An air valve's actuator needs a bottom (three a box, 120 a year) that clamps the diaphragm, seals in air at 5.5 bar and keeps the springs captive when the actuator comes off. Measured from the stop step in the valve body, a 64 mm bore runs to 14.5 mm with a weep hole at 2.5 mm; the diaphragm's upper ply has its rim at −0.5 mm, inside an O-ring of 50 mm bore, and an arch of 6.4 mm radius centred at −2.5 mm on a 29 mm circle; the arch's inner foot rises 4 mm with the stem. The 13.9 mm stem's seal works between 7.6 and 14.4 mm, the 52 mm piston end comes down to 17.5 mm, and the cylinder has a 65 mm bore from 15 mm, an M64 × 1.5 thread from 21.5 to 27 mm and a shoulder at 29.5 mm; springs push with 590 N, and leaks must find the weep hole at any angle.

This part separates liquid, leak path and air, and is turned from PVDF rod, which stands acid vapour. Its underside presses on the ply's rim and the O-ring, and stops on the body's step. A hollow above the arch continues as a 35 degree cone, against which the open web can lie.

The stem runs in a 14 mm bore from 6.1 to 15.1 mm, so its seal never leaves it. Two 2 mm ways lead from the hollow to a groove 1 mm deep all round. The groove spans 1.5 to 11 mm and so meets the weep hole wherever the thread ends. The ways' outer ends also take a pin spanner, to be used only with the actuator held in an arbor press: the springs still push with about 460 N as the thread lets go.

A 54 mm cup receives the piston. Its floor lies 1 mm below the piston's lowest working position: clear in use, but a stop once the actuator is off. The thread then carries 590 / (π × 64 × 5.5 / 2) = 1.1 MPa. Below it a 62 mm neck, 3 mm long, holds an O-ring against the cylinder.

CAD program (build123d, mm):

```python
"""Retainer. The actuator's bottom: it clamps the diaphragm's rim and guides the stem. The body's stop step, the brief's datum, lies at z = 27.5."""

import math
from build123d import *

RIM_Z = 26  # dry side of the diaphragm's rim
SEAT_D = 19
WEB_T, WEB_R, WEB_Z, WEB_FOOT_R = 0.7, 5, 25, 1.5  # the web arches from plug to rim; with its backer, as thick again, it carries 6 bar at under 3 MPa
WEB_D, BACKER_R = SEAT_D + 2 * WEB_R, WEB_R + 2 * WEB_T  # its crest, and the dry side of the backer
BACKER_D, BACKER_RIM_Z, HUB_Z = 49.8, 27, 28  # the backer's rim is clamped with the diaphragm's, and its hub between plug and stem
COVE_SLOPE, COVE_Z, COVE_BLEND = 35, 33.6, 5  # the open web lies against this roof
LEAK_WAY_Z, LEAK_GROOVE_DEPTH = 37, 1  # from the cove to a groove all round, which finds the vent at any angle
RIM_RING, RIM_RING_H = (50, 2), 1.5  # keeps pressing on the rim as the PTFE creeps; as fitted
CLAMP_SEAT_Z = RIM_Z + RIM_RING_H  # the retainer stops on this step, which sets both squeezes
COLLAR_BORE = 64
WEEP_D = 2
LEAK_WAY_AT = 10
RETAINER_GROOVE = (29, 38.5)
RETAINER_FLOOR, RETAINER_CUP, STEM_BORE = 44, 54, 14  # off the valve, the springs hold the piston on this floor
HOUSING_Z = 42.5
CARTRIDGE_THREAD = 64
CARTRIDGE_ZS = (49, 54.5)
CARTRIDGE_RING = (62, 2)
CARTRIDGE_SEAL_Z = 46
CARTRIDGE_BORE = 65
CARTRIDGE_STOP_Z = 57  # the retainer is tightened against this shoulder with 10 N m, and may end at any angle
UP = (Align.CENTER, Align.CENTER, Align.MIN)
CUT = Mode.SUBTRACT


def half_section(*points):
    """A closed outline of radii and heights, to be revolved about z."""
    with BuildSketch(Plane.XZ) as section:
        Polygon(*points, align=None)
    return section.sketch


def pointing(origin, way):
    """A place whose z runs along way."""
    return Plane(origin=origin, z_dir=way).location


def web_arch(r, hub_z, rim_z):
    """The section of all that lies between the web's feet and an arch of radius r, which is blended into a hub and a rim of those heights."""
    with BuildSketch() as arch:
        with Locations((0, WEB_Z)):
            Rectangle(WEB_D / 2, hub_z - WEB_Z, align=Align.MIN)
            Rectangle(BACKER_D / 2, rim_z - WEB_Z, align=Align.MIN)
        with Locations((WEB_D / 2, WEB_Z)):
            Circle(r, arc_size=180, align=None)
        fillet([v for v in arch.vertices() if v.Y > WEB_Z + 0.5 and abs(v.X - WEB_D / 2) < r], WEB_FOOT_R)
    return arch.sketch


def web_cove():
    """The room of the web in the piece that clamps its rim: it lies on the backer's outer flank, and goes on as a cone to a flat roof."""
    leaves = Vector(WEB_D / 2, WEB_Z) + Vector(0, BACKER_R).rotate(Axis.Z, -COVE_SLOPE)
    roof = leaves.X - (COVE_Z - leaves.Y) / math.tan(math.radians(COVE_SLOPE))
    with BuildPart() as cove:
        with BuildSketch(Plane.XZ) as section:
            Polygon((0, WEB_Z), (leaves.X, WEB_Z), (leaves.X, leaves.Y), (roof, COVE_Z), (0, COVE_Z), align=None)
            fillet(section.vertices().group_by(Axis.Y)[-1].sort_by(Axis.X)[-1], COVE_BLEND)
            add(web_arch(BACKER_R, HUB_Z, BACKER_RIM_Z))
        revolve(axis=Axis.Z)
    return cove.part


step, plug, collar = RIM_RING[0] / 2, COLLAR_BORE / 2 - 0.05, CARTRIDGE_BORE / 2 - 0.05
root, (low, high) = COLLAR_BORE / 2 - LEAK_GROOVE_DEPTH, RETAINER_GROOVE
neck, thread, (thread_z, thread_top) = CARTRIDGE_RING[0] / 2, CARTRIDGE_THREAD / 2, CARTRIDGE_ZS
with BuildPart() as retainer:
    revolve(half_section((0, BACKER_RIM_Z), (step, BACKER_RIM_Z), (step, CLAMP_SEAT_Z), (plug - 0.5, CLAMP_SEAT_Z), (plug, CLAMP_SEAT_Z + 0.5),
                         (plug, low), (root, low), (root, high), (plug, high), (plug, HOUSING_Z), (collar, HOUSING_Z),
                         (collar, CARTRIDGE_SEAL_Z), (neck, CARTRIDGE_SEAL_Z), (neck, thread_z), (thread, thread_z), (thread, thread_top),
                         (neck, thread_top + 1), (neck, CARTRIDGE_STOP_Z), (RETAINER_CUP / 2, CARTRIDGE_STOP_Z),
                         (RETAINER_CUP / 2, RETAINER_FLOOR), (0, RETAINER_FLOOR)), Axis.Z)
    add(web_cove(), mode=CUT)
    with Locations((0, 0, RETAINER_FLOOR)):
        CounterSinkHole(STEM_BORE / 2, STEM_BORE / 2 + 0.5, counter_sink_angle=40)
    with Locations(*[pointing((0, s * plug, LEAK_WAY_Z), (0, s, 0)) for s in (-1, 1)]):  # the leak ways also take a pin spanner
        Hole(WEEP_D / 2, plug - LEAK_WAY_AT)
    with Locations(*[(0, s * LEAK_WAY_AT, COVE_Z) for s in (-1, 1)]):
        Cylinder(WEEP_D / 2, high - COVE_Z, align=UP, mode=CUT)

result = retainer.part
```
